A pinion, 64 mm over its teeth, sticks out of the back of a moving carriage plate and runs under a fixed rack. Fingers and falling scraps must be kept from the mesh. Take the pinion's axis as datum, seen from the guard's side with the plate behind it. The plate has an 80 mm bore round the pinion and two M4 threads, 47 mm to the left of the axis, 18 mm above and below it. The plate's edge is 52 mm away on the right, and a crossbar begins 49 mm above. The rack's tooth tips are 28 mm above the axis; its near face is 10 mm from the plate. A fixed beam passes 28 mm from the plate. If the carriage overruns, a fixed post passes the plate's right edge and comes within 28 mm of the axis; it stands 6 mm from the plate, 28 to 68 mm above the axis. The air is dusty, and 40 are needed a year.

The rack covers the mesh from above, but for the gap between it and the plate. The guard's rims close the two sides and the bottom. That makes it a tray: 1.5 mm DC01 sheet, laser-cut, with three rims bent up.

The rims are 26 mm high, which leaves 2 mm to the passing beam. The side rims end 25 mm above the axis, 3 mm under the rack's teeth. Below and on the plate's edge side the rims stand 44 mm from the axis, 10.5 mm clear of the pinion and inside the 52 mm available. On the screws' side the rim moves out to 58 mm, so that the heads fit inside the tray.

The tray's floor reaches 41 mm above and below the axis and so covers the rim of the 80 mm bore. Its own hole is 68 mm, which lets the pinion through with 2 mm all round. The floor's upper part slips into the 10 mm gap between plate and rack.

The floor alone would leave 8.5 mm of that gap open, from above and over the side rims, and a finger or a scrap could reach the mesh there. So a 3 mm steel strip is spot-welded to the floor from 25 to 46 mm above the axis, over the floor's full width and cut out round the 68 mm hole. That narrows the gap to 5.5 mm, at least 14 mm from the mesh, where ISO 13857 asks for 10 mm. It still passes the post with 1.5 mm, and ends 3 mm under the crossbar.

A band of soft felt, 10 mm wide and 6 mm thick, is glued along the strip's upper edge and down both its ends last of all. It brushes the rack and keeps the scraps out, where 4 mm felt would leave them 1.5 mm. In an overrun the post squeezes the band's right end, and may tear it; the felt is then renewed.

The model, in build123d, has the strip and leaves out the felt:

```python
"""Pinion guard. A tray on the carriage's back, under the rack. The origin is on the pinion's axis, at the plate's face;
seen from the guard's side, x points to the right and y up."""

from typing import NamedTuple
from build123d import *

RIGHT = (1, 0, 0)
BACK = (0, 1, 0)
UP = (0, 0, 1)
DOWN = (0, 0, -1)
CLEARANCE = {3: 3.4, 4: 4.5, 5: 5.5, 6: 6.6, 8: 9, 10: 11, 12: 14}
COUNTERBORE = {3: 6.5, 4: 8, 5: 9.5, 6: 11}
LEAD_IN = 0.5  # chamfer at the mouth of each H7 bore
MODULE = 2
PINION_TEETH = 30
PINION_R = MODULE * PINION_TEETH / 2
PINION_GUARD, PINION_GUARD_T, PINION_GUARD_SCREWS = (44, 58, 26), 1.5, [(47, -18), (47, 18)]  # rims right of and under the axis, left of it, and their height; screws: to the left, up
PINION_GUARD_STRIP = (21, 3)  # how far it rises from the level of the side rims' ends, and its thickness


def at(x=0, y=0, z=0, up=UP, along=None):
    """The place whose z axis is up and whose x axis is along."""
    return Plane((x, y, z), x_dir=along or (BACK if up[0] else RIGHT), z_dir=up).location


class Bore(NamedTuple):
    """A round hole from its mouth along way. A tapped one has its thread's size as tap and its core as d."""
    mouth: tuple
    way: tuple
    d: float
    depth: float
    blind: bool = False
    tap: float = 0
    pitch: float = 0
    thread: float = 0
    counterbore: tuple = (0, 0)
    countersink: float = 0
    fit: bool = False


def plain(d, depth, points, way=DOWN, fit=False):
    return [Bore(p, way, d, depth, fit=fit) for p in points]


def clear(m, depth, points, way=DOWN, recess=0, sunk=False):
    return [Bore(p, way, CLEARANCE[m], depth, counterbore=(COUNTERBORE[m] if recess else 0, recess), countersink=round(2.24 * m + 0.1, 1) * sunk)
            for p in points]


def spun(profile):
    """The solid that a list of (radius, z) sweeps round the z axis."""
    return Solid.revolve(Face(Wire.make_polygon([(r, 0, z) for r, z in profile])), 360, Axis.Z)


def drill(bores):
    """Cuts holes in the part that is being built."""
    cutters = []
    for b in bores:
        r = b.d / 2
        if b.tap:
            wall = [(b.tap / 2, 0), (b.tap / 2, b.thread)] + [(r, b.thread), (r, b.depth)] * b.blind
        elif b.countersink:
            wall = [(b.countersink / 2, 0), (r, b.countersink / 2 - r), (r, b.depth)]
        elif b.counterbore[1]:
            wall = [(b.counterbore[0] / 2, 0), (b.counterbore[0] / 2, b.counterbore[1]), (r, b.counterbore[1]), (r, b.depth)]
        elif b.fit:
            wall = [(r + LEAD_IN, 0), (r, LEAD_IN), (r, b.depth)]
        else:
            wall = [(r, 0), (r, b.depth)]
        cutters.append(at(*b.mouth, up=b.way) * spun([(0, 0), *wall, (0, b.depth + 0.3 * b.d * b.blind)]))
    add(cutters, mode=Mode.SUBTRACT)


def outline(corners):
    """A sketch through (x, y) or (x, y, corner radius)."""
    points = [c[:2] for c in corners]
    clockwise = sum(a[0] * b[1] - b[0] * a[1] for a, b in zip(points, points[1:] + points[:1])) < 0
    with BuildSketch() as shape:
        Polygon(*(points[::-1] if clockwise else points), align=None)
        for x, y, r in (c for c in corners if len(c) > 2 and c[2]):
            fillet(shape.vertices().sort_by_distance((x, y, 0))[0], r)
    return shape.sketch


def folded(points, t):
    """The section of a sheet whose outer face runs through the points and turns left; the inner radius is its thickness."""
    ways = [(Vector(b) - Vector(a)).normalized() for a, b in zip(points, points[1:])]
    normals = [Vector(-w.Y, w.X) for w in ways]
    inner = [Vector(p) + (a + b) * (t / (1 + a.dot(b))) for p, a, b in zip(points, normals[:1] + normals, normals + normals[-1:])]
    bent = [0] + [1] * (len(points) - 2) + [0]
    return outline([(*p, 2 * t * k) for p, k in zip(points, bent)] + [(p.X, p.Y, t * k) for p, k in zip(inner, bent)][::-1])


def block(size, x=0, y=0, z=0, r=0, mode=Mode.ADD):
    """A block that stands on z, with upright edges of radius r."""
    with BuildSketch() as plan:
        RectangleRounded(*size[:2], r) if r else Rectangle(*size[:2])
    extrude(Pos(x, y, z) * plan.sketch, size[2], mode=mode)


def rim(start, end, height, t):
    """Bends a flange up from the edge of a sheet that lies on z = 0, to the left of the way from start to end."""
    along = Vector(end) - Vector(start)
    section = folded([(-2 * t, 0), (2 * t, 0), (2 * t, height)], t)
    extrude(at(*end, up=tuple(-along), along=(along.Y, -along.X, 0)) * section, along.length)


PINION_GUARD_HOLES = clear(4, PINION_GUARD_T, [(-x, z, PINION_GUARD_T) for x, z in PINION_GUARD_SCREWS])

(near, far, height), t = PINION_GUARD, PINION_GUARD_T
strip_rise, strip_t = PINION_GUARD_STRIP
left, right, low, top = near - 2 * t, 2 * t - far, 2 * t - near, PINION_R - MODULE - 3
with BuildPart() as piece:
    block((left - right, -2 * low, t), (left + right) / 2)
    for start, end in (((right, top), (right, low + 2)), ((right + 2, low), (left - 2, low)), ((left, low + 2), (left, top))):
        rim(start, end, height, t)
    # The strip is spot-welded on, and narrows the gap to the rack; a felt band, not drawn, is glued along its upper edge and down its ends
    block((left - right, strip_rise, strip_t), (left + right) / 2, top + strip_rise / 2, t)
    drill(plain(2 * (PINION_R + MODULE) + 4, t + strip_t, [(0, 0, t + strip_t)]) + PINION_GUARD_HOLES)

result = piece.part
```
